Spray tank for a crop drone: 16 L of pesticide mix, 2,000 a year. Datum: ground under the machine's centre, front at −y, in mm.

- Hangs on upright M5 screws at (±166, ±66), under spacers ending at z = 244.5. Each screw has a steel bush, 9 mm across, with a 1.5 mm flange under the spacer, and a 20 mm washer below the tank's lug. Load with batteries: 240 N, doubled at landing.
- 25 mm legs pass at (±194, ±66, 260), leaning 19° inward toward the top.
- Roof at 365 carries a battery tray, M5 at (±101, ±117).
- Floor at 205 carries a pump, M5 on a 70 square about (0, 125), and a radar at (±36, −138).
- Front wall: radar, screws 72 apart, z = 269. Rear wall: flowmeter, 52 apart about x = 30, z = 295.
- Filler cap about (0, −270), rim at 391: bore 95.4, thread 100.1, pitch 6. Opening 70 or more.
- Outlet and level sensor at the lowest point, (0, −20) and (−40, −20), in welded bosses with 21.8 mm pilots.
- Folded nozzles reach z = 192 beyond radius 130.

HDPE resists the liquid, and rotational moulding makes this closed shape in one piece with a tool that 2,000 a year can bear. The wall is 3 mm and most edges are well rounded, as the melt needs. Where the side recesses, the pockets under the lugs and the roof grooves cut through the walls, the rims are rounded to 4 mm: the melt would fill sharp ones poorly, and the lugs carry the load. A larger round would cut into the seats of the 20 mm washers, which reach x = 176; this one begins at 177. It holds about 18 L to the brim by estimate.

Recesses in both sides let the legs pass. They keep to the flat of the side walls, so that one even round runs all the way about each. At their foot four lugs, 16 mm thick, have moulded tunnels for the hanging screws, so the load presses on plastic and doesn't peel it.

All equipment screws go into 14 blind bosses, closed behind the inserts, so none can leak. The only openings below the liquid are the two 22 mm port holes.

The floor falls 17 mm to the ports as a shallow funnel, which drains the tank and stiffens the floor. Its ends, over the pump and the radar, are level and hold a little liquid back, so the tank must be rinsed and tipped both ways before another mix goes in. Three grooves, 14 mm deep, stiffen the roof under the batteries. The spout carries the neck forward; its 80 mm mouth is cut after moulding, and the thread has about 0.7 mm of play a side for shrinkage.

The part in CadQuery (millimetres):

```python
"""Tank."""

import math
import cadquery as cq

LEG_Y = 66
TANK_HALF = [(70, -199), (125, -186), (181, -128), (181, 128), (125, 186), (70, 199)]
TANK_BOTTOM, TANK_CHINE, TANK_SHOULDER, TANK_TOP, TANK_WALL, TANK_EDGE = 205, 222, 262, 365, 3, 8
TANK_LEAN, TANK_FLARE, TANK_CORNER, SPOUT_KEEL, SPOUT_BLEND, LEDGE_BLEND = 8, 55, 35, 16, 10, 4
LEDGE_Z, WAIST_X, WAIST_Y, WAIST_LEAN, HANGER_X = 243, 152, 88, 7, 166  # the recesses keep to the flat of the side walls
RIM_EDGE = 4  # rounds the rims of recesses, grooves and lug pockets, and leaves the hanger washers a flat seat
LUG_Z = 227
LUG_W = 44
HANGER_BUSH = (6.6, 9)
BEAD_Y, BEAD_W, BEAD_DEPTH, BEAD_LEAN, BEAD_EDGE = 70, 34, 14, 20, 6  # three beads stiffen the roof under the packs
SPOUT_Y, SPOUT_R, SPOUT_ROOT_Z, SPOUT_TIP_Z = -270, 57, 296, 340
SPOUT_WAIST_Y, SPOUT_FLARE, SPOUT_SWEEP = -218, 35, 45
NECK_D, NECK_TOP, NECK_STOCK, MOUTH_D = 94, 391, 0.5, 80
NECK_PITCH, NECK_RIB, NECK_CREST, NECK_THREAD_Z = 6, 2.3, 1.2, NECK_TOP - 14  # 0.7 of play a side, for the scatter of the moulded neck
SUMP_Y, SUMP_Z, SUMP_RIM, SUMP_FLOOR, LEVEL_X = -20, 188, (290, 190, 60), (116, 60, 20), -40  # the floor is a shallow funnel, which stiffens it
PORT_HOLE_D = 22
INSERT_D = 6
INSERT_HOLE = 12
INSERT_EDGE = 1
INSERT_FLANGE = 12, 2  # sunk flush and wider than the holes above it, so that its screw clamps against brass and doesn't draw it out
BOSS_WALL, BOSS_ROOT = 3.3, 1  # the melt gathers round the mould's pins
CAP_D = 105
TRAY_SCREWS = [(x, y) for x in (-101, 101) for y in (-117, 117)]  # outside the way of the packs
PUMP_Y = 125
PUMP_SCREWS = [(x, y) for x in (-35, 35) for y in (-35, 35)]
RADAR_Y, RADAR_Z, RADAR_SCREW_X = -138, 269, 36
METER_X, METER_Z, METER_SCREW_X = 30, 295, 26
UP, DOWN = (0, 0, 1), (0, 0, -1)


def sin(degrees):
    return math.sin(math.radians(degrees))


def cos(degrees):
    return math.cos(math.radians(degrees))


def tan(degrees):
    return math.tan(math.radians(degrees))


def both_sides(half):
    """An outline from its right half."""
    return [*half, *((-x, y) for x, y in reversed(half) if x)]


def inset(points, by):
    """An anticlockwise outline with each side moved inward."""
    moved = []
    for before, here, after in zip(points[-1:] + points[:-1], points, points[1:] + points[:1]):
        a = (cq.Vector(*here) - cq.Vector(*before)).normalized()
        b = (cq.Vector(*after) - cq.Vector(*here)).normalized()
        scale = by / (1 + a.dot(b))
        moved.append((here[0] - (a.y + b.y) * scale, here[1] + (a.x + b.x) * scale))
    return moved


def rounded(face, radius, corners):
    """A flat face with the corners at these points rounded."""
    return face.fillet2D(radius, [v for v in face.Vertices() if any(math.dist((v.X, v.Y), c) < 0.01 for c in corners)])


def outline(points, radius=0):
    """A polygon, its corners rounded."""
    face = cq.Face.makeFromWires(cq.Wire.makePolygon([cq.Vector(*p) for p in points], close=True))
    return rounded(face, radius, points) if radius else face


def prism(face, height, taper=0):
    """A level face drawn up or down, narrowing by taper degrees."""
    return cq.Workplane(obj=cq.Solid.extrudeLinear(face, cq.Vector(0, 0, height), taper))


def peg(at, along, d, length, taper=0):
    """A round boss or core from a point, narrowing by taper degrees."""
    at, along = cq.Vector(*at), cq.Vector(*along)
    if taper:
        return cq.Solid.makeCone(d / 2, d / 2 - length * tan(taper), length, at, along)
    return cq.Solid.makeCylinder(d / 2, length, at, along)


def facing(at, normal, across=(1, 0, 0)):
    return cq.Plane(at, across, normal).location


def turned(degrees):
    return cq.Location((0, 0, 0), (0, 0, 1), degrees)


LEG_PLACES = [turned(turn) * cq.Location((0, y, 0)) for turn in (0, 180) for y in (-LEG_Y, LEG_Y)]


def helix_rib(section, pitch, start, turns):
    """A right-handed rib about Z; the section is (radius, height) at +x, and the rib begins so many turns past it."""
    path = cq.Workplane(obj=cq.Wire.makeHelix(pitch, pitch * turns, section[0][0]))
    rib = cq.Workplane("XZ").polyline(section).close().sweep(path, isFrenet=True)
    return rib.rotate((0, 0, 0), (0, 0, 1), 360 * start).translate((0, 0, start * pitch))


def rib_section(root, crest, land):
    """A 60 degree thread form."""
    foot = land / 2 + abs(crest - root) * tan(30)
    return [(root, -foot), (crest, -land / 2), (crest, land / 2), (root, foot)]


TANK_PLAN = both_sides(TANK_HALF)


def tank_lean(z):
    return (z - TANK_SHOULDER) * tan(TANK_LEAN)


def level_edges(body, z):
    boxes = [(e, e.BoundingBox()) for e in body.edges().vals()]
    return [e for e, box in boxes if abs(box.zmin - z) < 0.01 and box.zlen < 0.01]


def new_edges(body, before, tool):
    """The edges of a body that arose where a tool met its earlier state."""
    old = cq.Compound.makeCompound([*before.edges().vals(), *tool.Edges()])
    found = []
    for edge in body.edges().vals():
        middle = cq.Vertex.makeVertex(*edge.positionAt(0.5).toTuple())
        if tool.distance(middle) < 0.01 and old.distance(middle) > 0.01:
            found.append(edge)
    return found


def blend(body, edges, radius):
    return body.newObject(edges).fillet(radius).clean()


def carve(body, tool, radius):
    """Cuts a recess and rounds its rim."""
    carved = body.cut(tool)
    return blend(carved, new_edges(carved, body, tool), radius)


def bead_section(wall):
    """A groove across the roof, with its rounded edges."""
    top, edge = TANK_TOP - wall, BEAD_W / 2 + wall * tan(45 - BEAD_LEAN / 2)
    foot, lip = (edge - BEAD_DEPTH * tan(BEAD_LEAN), top - BEAD_DEPTH), (edge, top)
    section = outline(both_sides([foot, lip, (edge + BEAD_EDGE + 1, top), (edge + BEAD_EDGE + 1, top + 5)]))
    section = rounded(section, BEAD_EDGE + wall, both_sides([foot]))
    return rounded(section, BEAD_EDGE - wall, both_sides([lip]))


def lug_pocket(wall):
    """The room for washer and nut under a lug."""
    return (
        cq.Workplane("XY", origin=(WAIST_X - wall + 30, 0, LUG_Z + wall))
        .rect(60, LUG_W + 2 * wall)
        .extrude(SUMP_Z - LUG_Z)
        .edges("|Z")
        .fillet(TANK_EDGE + wall)
        .faces(">Z")
        .edges()
        .fillet(TANK_WALL + wall)
        .val()
    )


def blind_boss(wall):
    """The hole for an insert under z = 0, or the boss of this wall that closes round it."""
    r, root = INSERT_D / 2 + wall, BOSS_ROOT + INSERT_FLANGE[1]
    boss = cq.Workplane(obj=peg((0, 0, 0), DOWN, 2 * r, INSERT_HOLE + wall)).faces("<Z").edges().fillet(INSERT_EDGE + wall)
    if wall:
        boss = boss.union(peg((0, 0, -TANK_WALL), DOWN, 2 * (r + root), 2 * root, 45))
    else:
        boss = boss.union(peg((0, 0, 0), DOWN, *INSERT_FLANGE))
    return boss.val()


def tank_spout(wall):
    """The spout, with its sloping keel, as far as it reaches into the tank."""
    top, r, front = TANK_TOP - wall, SPOUT_R - wall, TANK_HALF[0][1]
    waist = SPOUT_WAIST_Y + wall * tan(SPOUT_FLARE / 2)
    flared = cq.Workplane("XY").moveTo(-r, SPOUT_Y).threePointArc((0, SPOUT_Y - r), (r, SPOUT_Y))
    for x, y in both_sides([(r, waist), (r + 60 * tan(SPOUT_FLARE), waist + 60), (r + 60 * tan(SPOUT_FLARE), waist + 110)]):
        flared = flared.lineTo(x, y)
    plan = rounded(cq.Face.makeFromWires(flared.close().val()), SPOUT_SWEEP + wall, both_sides([(r, waist)]))
    slope = math.degrees(math.atan2(SPOUT_TIP_Z - SPOUT_ROOT_Z, front - SPOUT_Y + SPOUT_R))
    keel = cq.Plane((0, front, SPOUT_ROOT_Z), (1, 0, 0), (0, sin(slope), cos(slope)))
    below = cq.Workplane(keel).workplane(offset=wall).rect(600, 600).extrude(-200)
    spout = prism(plan, SPOUT_ROOT_Z - top - 60).translate((0, 0, top)).cut(below)
    return spout.faces("<Z").edges().fillet(SPOUT_KEEL - wall).clean().val()


def tank_body(wall=0):
    """The tank's skin, or the room that lies wall inside it."""
    bottom, top = TANK_BOTTOM + wall, TANK_TOP - wall
    chine, shoulder = TANK_CHINE + wall * tan(TANK_FLARE / 2), TANK_SHOULDER - wall * tan(TANK_LEAN / 2)

    plan = outline(inset(TANK_PLAN, wall), TANK_CORNER - wall)
    body = (
        prism(plan, shoulder - chine)
        .translate((0, 0, chine))
        .union(prism(plan, top - shoulder, TANK_LEAN).translate((0, 0, shoulder)))
        .union(prism(plan, chine - bottom, TANK_FLARE).mirror("XY").translate((0, 0, chine)))
    )
    body = blend(body, [e for z in (bottom, chine, shoulder) for e in level_edges(body, z)], TANK_EDGE - wall)

    spout = tank_spout(wall)
    joined = body.union(spout)
    root = [e for e in new_edges(joined, body, spout) if e.BoundingBox().zmin < top - 1]
    body = blend(joined, root, SPOUT_BLEND + wall)
    body = blend(body, level_edges(body, top), TANK_EDGE - wall)
    body = body.union(peg((0, SPOUT_Y, top - 1), UP, NECK_D - 2 * wall, NECK_TOP + NECK_STOCK - TANK_TOP + 1))
    if wall:
        body = blend(body, [e for e in level_edges(body, top) if e.IsClosed()], wall)
        body = body.edges(">Z").chamfer(BOSS_ROOT)

    half_width = TANK_HALF[2][0]
    bead = prism(bead_section(wall), 2 * half_width).val()
    for y in (-BEAD_Y, 0, BEAD_Y):
        body = body.cut(bead.moved(cq.Plane.named("YZ", (-half_width, y, 0)).location))

    pocket = inset([(WAIST_X, WAIST_Y), (WAIST_X, -WAIST_Y), (WAIST_X + 70, -WAIST_Y - 25), (WAIST_X + 70, WAIST_Y + 25)], -wall)
    waist = (
        prism(outline(pocket, 12 + wall), TANK_TOP - LEDGE_Z + 10, -WAIST_LEAN)
        .faces("<Z")
        .edges()
        .fillet(LEDGE_BLEND + wall)
        .translate((0, 0, LEDGE_Z - wall))
        .val()
    )
    for turn in (0, 180):  # cut after the grooves, so that one smooth rim takes in their ends
        body = carve(body, waist.moved(turned(turn)), RIM_EDGE - wall)
    for place in LEG_PLACES:
        body = carve(body, lug_pocket(wall).moved(place), RIM_EDGE - wall)

    sump = []
    for (length, width, radius), z in ((SUMP_RIM, TANK_BOTTOM), (SUMP_FLOOR, SUMP_Z)):
        level = outline(both_sides([(length / 2, SUMP_Y - width / 2), (length / 2, SUMP_Y + width / 2)]), radius)
        sump.append(level.translate(cq.Vector(0, 0, z + wall)).outerWire())
    return body.union(cq.Solid.makeLoft(sump, True))


def on_tank_end(side, x, z):
    """A place on the leaning front (-1) or rear (1) wall."""
    return facing((x, side * (TANK_HALF[-1][1] - tank_lean(z)), z), (0, side * cos(TANK_LEAN), sin(TANK_LEAN)), (-side, 0, 0))


PUMP_PLACE = facing((0, PUMP_Y, TANK_BOTTOM), DOWN)
RADAR_PLACES = [facing((0, RADAR_Y, TANK_BOTTOM), DOWN), on_tank_end(-1, 0, RADAR_Z)]
METER_PLACE = on_tank_end(1, METER_X, METER_Z)
HANGERS = [p * cq.Location((HANGER_X, 0, LUG_Z)) for p in LEG_PLACES]
TRAY_INSERTS = [cq.Location((x, y, TANK_TOP)) for x, y in TRAY_SCREWS]
UNIT_INSERTS = [
    *(PUMP_PLACE * cq.Location((x, y, 0)) for x, y in PUMP_SCREWS),
    *(p * cq.Location((x, 0, 0)) for p in RADAR_PLACES for x in (-RADAR_SCREW_X, RADAR_SCREW_X)),
    *(METER_PLACE * cq.Location((x, 0, 0)) for x in (-METER_SCREW_X, METER_SCREW_X)),
]


def tank_pins(wall=0):
    """The holes that the mould's pins leave, or the bosses that form round them."""
    r, length = HANGER_BUSH[1] / 2 + wall, LEDGE_Z - LUG_Z
    tunnel = cq.Workplane(obj=peg((0, 0, 0), UP, 2 * r, length))
    if wall:
        for z, along in ((TANK_WALL, UP), (length - TANK_WALL, DOWN)):
            tunnel = tunnel.union(peg((0, 0, z), along, 2 * (r + BOSS_ROOT), 2 * BOSS_ROOT, 45))
    pins = ((blind_boss(wall), TRAY_INSERTS + UNIT_INSERTS), (tunnel.val(), HANGERS))
    return cq.Compound.makeCompound([shape.moved(place) for shape, places in pins for place in places])


def tank_skin():
    thread = rib_section(NECK_D / 2 - 0.3, NECK_D / 2 + NECK_RIB, NECK_CREST)
    skin = tank_body().cut(tank_pins())
    for half in range(4):
        skin = skin.union(helix_rib(thread, NECK_PITCH, half / 2 - 0.25, 0.5).translate((0, SPOUT_Y, NECK_THREAD_Z)))
    return skin


def tank_room():
    return tank_body(TANK_WALL).cut(tank_pins(BOSS_WALL))


piece = (
    tank_skin()
    .cut(tank_room())
    .cut(peg((0, SPOUT_Y, NECK_TOP), UP, CAP_D, 2 * NECK_STOCK))
    .cut(peg((0, SPOUT_Y, NECK_TOP), DOWN, MOUTH_D, TANK_WALL + 1))
)
for x in (0, LEVEL_X):
    piece = piece.cut(peg((x, SUMP_Y, SUMP_Z), UP, PORT_HOLE_D, TANK_WALL + 1))

result = piece
```
